- Rear cover of a robot's charging dock that stands against a wall. A mains charger is inside, so fingers must not get in.
- Datum: middle of the dock's lower rear edge; y across, z up, depth inward from the wall.
- The housing's opening is 337 mm wide and runs from z = 2.5 to 306.5, with an arched top (radius 997.5) and 71.5 mm upper corners; inward, the top falls by 5 degrees. Its edge takes the robot's push.
- Screw bosses for 2.9 mm tapping screws: 78 mm deep at (±161, 126), (±105, 234), (30, 87); 22 mm deep at (±95, 294).
- A hatch, 149 x 61 x 2.5 mm, sits flush at z = 137. Its two hooks, 10 mm wide and up to 1.5 mm thick, have their outer faces at y = ±60 and 0.6 mm barbs that point outward; they catch 16.5 mm deep. Behind it there must be a closed pocket.
- The hatch is pulled off by fingers from above, with up to 10 N.
- Nothing may stand out toward the wall.
- 500 a year.

The pocket, the hatch's seat and seven deep screw wells would be many pieces in sheet, so this cover earns a mould. The plastic is flame-retardant ABS, because mains parts lie behind it. The plate is 2.5 mm thick and leaves 0.4 mm to the housing all round at its outer face. Under the housing's falling top, 0.4 - 2.5 x tan 5° = 0.18 mm is left at its inner edge. That is too little for two mouldings some 300 mm high, which at 0.1% vary by 0.3 mm each: the plate's top edge must slope by the same 5 degrees, which keeps the 0.4 mm.

The bosses lie deep, so tubular wells reach in to them and short screws suffice. A well is 6.2 mm wide at its floor and widens with 0.6 degrees of draft, which lets the long core pins out. The screw heads stay far below the surface.

The hatch drops into a recess as deep as it is thick. Behind it a pocket of 138 x 50 mm, 14 mm deep, leaves a 6 mm ledge. With its 2.5 mm floor the hooks catch at 16.5 mm. Only their two slots, 3 x 11.5 mm, pierce it toward the charger. A finger recess, 67 mm wide and 10 mm deep, starts 16 mm above the hatch and runs down behind its edge, where it opens into the pocket; its own floor is closed. So the pocket is open only toward the wall; toward the charger it is closed but for the slots, and 3 mm lets no finger through.

The part in CadQuery (millimetres):

```python
"""Dock back. The hatch covers a pocket, which only the slots for its hooks pierce toward the charger; the finger recess runs down behind the hatch and opens into the pocket."""

from math import radians, sqrt, tan
import cadquery as cq

draft = 1
dock_w = 342
dock_h = 309
dock_corner_r = 74
dock_crown_r = 1000
dock_wall = 2.5
dock_draft = 0.6
dock_top_screws, dock_screws = [(-95, 294), (95, 294)], [(-161, 126), (161, 126), (-105, 234), (105, 234), (30, 87)]
well_l = 78
top_well_l = 22
well_d = 6.2
hatch_w, hatch_h, hatch_z, finger_w, finger_h, finger_depth = 150, 62, 137, 67, 16, 10
hatch_ledge, pocket_depth = 6, 14  # a closed pocket behind the hatch
hook_y = 60
hook_w = 10
hook_slot_w = 3


def cones(points, d0, d1, x0, x1):
    cone = cq.Solid.makeCone(d0 / 2, d1 / 2, x1 - x0)
    return cq.Workplane("YZ", origin=(x0, 0, 0)).pushPoints(points).eachpoint(lambda loc: cone.moved(loc), True)


def rounded(l, w, r, x=0, at=(0, 0)):
    sketch = cq.Sketch().rect(l, w).vertices().fillet(r)
    return cq.Workplane("YZ", origin=(x, *at)).placeSketch(sketch)


def dock_plate(inset, thickness):
    half, top, r, crown = dock_w / 2 - inset, dock_h - inset, dock_corner_r - inset, dock_crown_r - inset
    shoulder = top - crown + sqrt(crown ** 2 - half ** 2)
    return (
        cq.Workplane("YZ")
        .moveTo(-half, inset)
        .lineTo(half, inset)
        .lineTo(half, shoulder)
        .threePointArc((0, top), (-half, shoulder))
        .close()
        .extrude(-thickness)
        .edges("|X")
        .edges(">Z")
        .fillet(r)
    )


pocket_w, pocket_h, finger_top = hatch_w - 2 * hatch_ledge, hatch_h - 2 * hatch_ledge, hatch_z + hatch_h / 2 + finger_h

w, reach = dock_wall, finger_h + hatch_ledge + 2
part = dock_plate(w + 0.4, w)
part = part.union(rounded(hatch_w + 2 * w, hatch_h + 2 * w, 3, -w, (0, hatch_z)).extrude(-w))
hollows = (pocket_w, pocket_h, hatch_z, pocket_depth), (finger_w, reach, finger_top - reach / 2, finger_depth)
for width, height, z, depth in hollows:
    part = part.union(rounded(width + 2 * w, height + 2 * w, 3, -w, (0, z)).extrude(-depth, taper=draft))
part = part.cut(rounded(hatch_w, hatch_h, 1, 0, (0, hatch_z)).extrude(-w))
for width, height, z, depth in hollows:
    part = part.cut(rounded(width, height, 1, 0, (0, z)).extrude(-depth, taper=draft))
for s in (-1, 1):
    at = (s * (hook_y + 0.05 - hook_slot_w / 2), hatch_z)
    part = part.cut(rounded(hook_slot_w, hook_w + 1.5, 0.3, -pocket_depth, at).extrude(-w))
for points, depth in ((dock_screws, well_l), (dock_top_screws, top_well_l)):
    lean = 2 * depth * tan(radians(dock_draft))
    part = (
        part.union(cones(points, well_d + 3.2, well_d + 3.2 + lean, -depth, -w))
        .cut(cones(points, well_d, well_d + lean, w - depth, 0))
        .cut(cq.Workplane("YZ").pushPoints(points).circle(3.2 / 2).extrude(-depth))
    )

result = part
```
